The upper arm of a 20 kg robot is a 6061 tube, 130 mm outside with a 4 mm wall, and this piece joins it to the shoulder. With the middle of the shoulder's seam as datum, the shoulder has a socket of 166 mm bore from 9 mm behind to 7 mm before it, inside a link 184 mm across. The link is stepped down to 180 mm there for a rubber ring, which covers screws and seam from 8 mm behind the datum to 8 mm before it. Sixteen radial M5 × 16 countersunk screws enter through 5.5 mm holes in the socket's 7 mm wall, 1 mm behind the datum, and a 4 mm dowel sets the angle. The joint bends the arm with up to 802 N m. Cables and an air hose run through the inside. The arm is painted, its look matters, and 200 are made a year.

The fitting has to bring 802 N m from a 166 mm socket to a 130 mm tube and look like one flowing shape. It is round throughout, so I turn it from 6061-T6, which welds to the tube.

The spigot is 17 mm long with 0.03 mm of play on the radius. The screws stand in clearance holes, so friction holds the joint. The hardest-worked screw has to hold about 2 × 802 / (16 × 0.083) = 1.2 kN. At a friction of 0.15 on bare metal that takes 8 kN of clamping, or 570 MPa in an M5, so the screws must be of class 12.9 and tightened to 9 kN, and the spigot stays unpainted. The threads are blind, with at least 1.7 mm of metal left behind each hole, so no chips or screw tips reach the cables.

A collar continues the shoulder's 184 mm to 28 mm from the seam. A cone then falls to 130 mm at 95, with 40 mm radii at both ends. The weld lies 8 mm further on, clear of the curve. There the stress is 17 MPa. A 12 mm plug centres the tube for welding, and the bore widens toward the spigot to save weight.

The model, in FreeCAD:

```python
"""Large tube fitting."""

import math
import FreeCAD as App
import Part
from FreeCAD import Vector

UPPER_TUBE, UPPER_WALL, TUBE_PLUG = 130, 4, 12
FLARE_BLEND, FLARE_STUB = 40, 8  # radius at either end of a tube fitting's cone; the weld lies so far beyond it
RING = 2
CLOCK_PIN, CLOCK_Z, CLOCK_SUNK = (4, 10), 1, 7  # a dowel in each spigot enters a slot of its socket

radius = 92  # of the barrel
band = 16  # width of the seam ring
collar, cone = 28, 95  # tube fitting: where its collar and its cone end
spigot = 83  # radius of what enters a socket
count, thread, length = 16, 5, 16  # screws round a socket: count, thread, length
mouth = band / 2
floor = -band / 2 - 1  # of a socket
end = cone + FLARE_STUB

PITCH = 0.8
SLIP = 0.03
SUNK = 0.3  # countersunk heads lie so far under the face
DRILL_POINT = 0.3  # height of a 118 degree point, by the diameter
SOCKET_SCREW_Z = -1


def bevelled(outline):
    """An outline with its chamfers: a third number at a corner is the chamfer there."""
    points = []
    for k, corner in enumerate(outline):
        here = Vector(corner[0], 0, corner[1])
        if len(corner) == 2:
            points.append(here)
            continue
        for other in (outline[k - 1], outline[(k + 1) % len(outline)]):
            way = Vector(other[0], 0, other[1]) - here
            points.append(here + way.normalize() * corner[2])
    return points


def blend(before, corner, after, r):
    """Start, middle and end of the arc that rounds a corner."""
    a = (before - corner).normalize()
    b = (after - corner).normalize()
    half = a.getAngle(b) / 2
    reach = r / math.tan(half)
    middle = (a + b).normalize() * (r / math.sin(half) - r)
    return corner + a * reach, corner + middle, corner + b * reach


def drill(outline, z):
    """The solid of a hole that enters the spigot along x. outline: radius and depth of its corners."""
    points = [Vector(spigot - depth, 0, z + r) for r, depth in outline]
    face = Part.Face(Part.makePolygon(points + points[:1]))
    return face.revolve(Vector(0, 0, z), Vector(1, 0, 0), 360)


# Screw holes round the spigot
core = thread - PITCH
depth = length + SUNK - (radius - RING - spigot) + 1.5 * PITCH + 0.5
drill_depth = depth + 3 * PITCH
screw_hole = drill([(0, 0), (thread / 2, 0), (thread / 2, depth), (core / 2, depth), (core / 2, drill_depth),
                    (0, drill_depth + DRILL_POINT * core)], SOCKET_SCREW_Z)
holes = [screw_hole.rotated(Vector(0, 0, 0), Vector(0, 0, 1), (k + 0.5) * 360 / count) for k in range(count)]

# Hole for the dowel
pin, pin_depth = CLOCK_PIN[0], CLOCK_SUNK + 1
holes.append(drill([(0, 0), (pin / 2, 0), (pin / 2, pin_depth), (0, pin_depth + DRILL_POINT * pin)], CLOCK_Z))

# The flared end of an arm tube: a spigot, a collar, a cone, and a plug that enters the tube
plug = UPPER_TUBE / 2 - UPPER_WALL - 0.15
rim = spigot - drill_depth - 3
bore = min(plug - 4, rim)
points = bevelled([
    (UPPER_TUBE / 2, cone), (UPPER_TUBE / 2, end), (plug, end),
    (plug, end + TUBE_PLUG, 1), (bore, end + TUBE_PLUG, 0.5),
    (bore, cone - 6), (rim, collar + 8),
    (rim, floor, 0.5), (spigot - SLIP, floor, 0.5), (spigot - SLIP, mouth),
    (radius, mouth, 0.5), (radius, collar),
])
collar_arc = blend(points[-2], points[-1], points[0], FLARE_BLEND)
cone_arc = blend(points[-1], points[0], points[1], FLARE_BLEND)
profile = Part.Wire([
    Part.Arc(*collar_arc).toShape(),
    Part.makeLine(collar_arc[2], cone_arc[0]),
    Part.Arc(*cone_arc).toShape(),
] + Part.makePolygon([cone_arc[2]] + points[1:-1] + [collar_arc[0]]).Edges)
fitting = Part.Face(profile).revolve(Vector(0, 0, 0), Vector(0, 0, 1), 360)

result = fitting.cut(holes)
Part.show(result)
```
